- Holds an injection pump upright beside its tool rod; 200 a year.
- Datum: the rod's axis. The rod, 7.88 mm, stands on top and ends in an M5 stud 9 mm long.
- The pump's round nose, 13 mm across and 76 long, stands parallel to the rod, 24 mm to the right. It must come back to the same place after each change.
- A hook reaches round the nose and pulls it toward the rod. Its shank is 7.9 wide and 9.9 high, edges chamfered 2.2, its axis 12 mm behind the datum. It starts 2 mm right of the datum.
- An M4 thumb screw with 23 mm of thread pulls the hook from the left, with up to 200 N. Since the hook pulls off its own axis, 2.4 N·m tries to tip it.
- Saline and alcohol.

A round nose finds its place by itself in a vee, so the right face has a 90° vee, 5.7 deep, over the full 22 mm of height. Its root is placed so that a 13 mm nose comes to lie exactly 24 from the rod.

The vee doesn't set the height: alone, it would let the nose be clamped anywhere along 76 - 22 = 54 mm. I therefore ask the holder's designer for a clamp ring, 13 mm in the bore, 28 outside and 8 high, closed by an M3 screw. It is set once, stays on the nose and stands on the bracket's top, which I leave flat round the vee, so the pump comes back to the same height after each change. It clears the rod by 24 - 14 - 3.94 = 6 mm.

The tipping moment should not bend the thumb screw. The hook therefore runs in a closed pocket, 8 x 10 mm and 20 deep, with 0.1 of play. Its walls hold 18.5 mm of shank and take 2400 / 18.5 = 130 N, so the screw only pulls. The pocket's corners have a radius of 2.2, which a 4 mm cutter can reach.

A lug on the left carries the screw's head, 7 mm out from the block, and leaves about 7.5 mm of thread in the hook. The rod's M5 thread is 10.5 deep, so its shoulder seats on top. I mill it from a block of 6061 and anodise it.

The part in FreeCAD (millimetres):

```python
"""Pump bracket. Origin on the tool rod's axis, half way up."""

from math import sqrt
import FreeCAD as App
import Part
from FreeCAD import Vector

UP = Vector(0, 0, 1)
LEFT = Vector(-1, 0, 0)
PITCH = {1.6: 0.35, 2: 0.4, 2.5: 0.45, 3: 0.5, 4: 0.7, 5: 0.8, 6: 1.0}  # ISO 261 coarse
CLEAR = {1.6: 1.8, 2: 2.2, 2.5: 2.7, 3: 3.4, 4: 4.5, 5: 5.5, 6: 6.6}  # ISO 273
TOOL_STUD_L = 9
BRACKET_H = 22
BRACKET_X = (-6.5, 20.5)
BRACKET_Y = (-8, 19)
PUMP_OFFSET, DRAW_OFFSET, DRAW_WALL, DRAW_LUG_L, DRAW_LUG_H = 24, 12, 7, 7, 12
HOOK_H = 10
HOOK_W = 8
HOOK_WAY_R = 2.2
NOSE_D = 13


def block(x, y, z):
    """A box between two values on each axis."""
    return Part.makeBox(x[1] - x[0], y[1] - y[0], z[1] - z[0], Vector(x[0], y[0], z[0]))


def rounded(box, axis, radius):
    """Fillets the edges of a box that run along axis."""
    edges = [e for e in box.Edges if abs(e.tangentAt(e.FirstParameter).dot(axis)) > 0.99]
    return box.makeFillet(radius, edges)


def holes(part, mouths, out, *steps):
    """Sinks a hole of (diameter, depth) steps at each mouth, against out."""
    for mouth in mouths:
        for d, depth in steps:
            part = part.cut(Part.makeCylinder(d / 2, depth, Vector(*mouth), -out))
    return part


def tapped(d, depth):
    """The steps of a blind tapped hole: the thread, and the core hole beyond it."""
    return (d, depth), (d - PITCH[d], depth + 2 * PITCH[d])


VEE_ROOT = PUMP_OFFSET - NOSE_D / 2 * sqrt(2)

top, vee = BRACKET_H / 2, BRACKET_X[1] - VEE_ROOT
bracket = rounded(block(BRACKET_X, BRACKET_Y, (-top, top)), UP, 1)

profile = Part.makePolygon([
    Vector(VEE_ROOT, 0, -top),
    Vector(BRACKET_X[1], -vee, -top),
    Vector(BRACKET_X[1], vee, -top),
    Vector(VEE_ROOT, 0, -top),
])
bracket = bracket.cut(Part.Face(profile).extrude(UP * BRACKET_H))

# the hook's way, closed all round: its walls take the toe's moment, and the screw only pulls
way_x = BRACKET_X[0] + DRAW_WALL
draw_y = (DRAW_OFFSET - HOOK_W / 2, DRAW_OFFSET + HOOK_W / 2)
way = block((way_x, way_x + PUMP_OFFSET), draw_y, (-HOOK_H / 2, HOOK_H / 2))
bracket = bracket.cut(rounded(way, LEFT, HOOK_WAY_R))

# the lug that the draw screw bears on
lug = block((BRACKET_X[0] - DRAW_LUG_L, BRACKET_X[0]), draw_y, (-DRAW_LUG_H / 2, DRAW_LUG_H / 2))
bracket = bracket.fuse(rounded(lug, LEFT, 2)).removeSplitter()

bracket = holes(bracket, [(BRACKET_X[0] - DRAW_LUG_L, DRAW_OFFSET, 0)], LEFT, (CLEAR[4], DRAW_LUG_L + DRAW_WALL + 1))
bracket = holes(bracket, [(0, 0, top)], UP, *tapped(5, TOOL_STUD_L + 1.5))

result = bracket
Part.show(result)
```
